A reel's brake knob has a hollow cup holding a spring and a thrust disc. When the knob is unscrewed to change spools, both must stay in it. Origin: centre of the cup's open end; z into the cup.

- Cup: 17.8 mm outside at its mouth, growing by under 0.1 mm over the first 1.6 mm.
- Disc: 13.6 mm across, and must pass in and out freely. Two catches on it reach 7.7 mm from the axis and must be stopped at z 0.
- Spring force on the disc at that point: about 6 N.
- Around the cup is a 22 mm bore, which turns relative to it. Behind the mouth, 3.4 mm is free at the tightest setting.
- Rain and spray. The cup is ABS.
- 100,000 a year.

The load is only 6 N, so a small moulded ring glued over the cup's mouth is enough. I make it in ABS like the cup, so that one adhesive suits both.

Its hole is 14.2 mm: the 13.6 mm disc passes with 0.3 mm all round, while the catches overlap the ring by about 0.6 mm. The floor of the ring is 1.2 mm thick and stays well inside the 3.4 mm that is free behind the mouth.

A skirt 1.6 mm high wraps the outside of the cup with 0.03 mm of room. It centres the ring and gives the glue a cylindrical joint loaded in shear, where a flat ring would be peeled off. The outside is 19.9 mm, which leaves 1 mm to the turning bore.

The model, in FreeCAD:

```python
"""Knob ring. Z runs into the cup, as in the brief, but the cup's open end lies at z = 60.2 here, not at 0."""

import FreeCAD as App
import Part
from FreeCAD import Vector

CUP_R = 8.9
CUP_MOUTH = 60.2
DISC_R = 6.8

r, back = DISC_R + 0.3, CUP_MOUTH - 1.2

# profile (radius, height), revolved about Z
profile = Part.makePolygon([
    Vector(r, 0, back),
    Vector(CUP_R + 1.05, 0, back),
    Vector(CUP_R + 1.05, 0, CUP_MOUTH + 1.6),
    Vector(CUP_R + 0.05, 0, CUP_MOUTH + 1.6),
    Vector(CUP_R + 0.03, 0, CUP_MOUTH),
    Vector(r, 0, CUP_MOUTH),
    Vector(r, 0, back),
])
result = Part.Face(profile).revolve(Vector(0, 0, 0), Vector(0, 0, 1), 360)

Part.show(result)
```
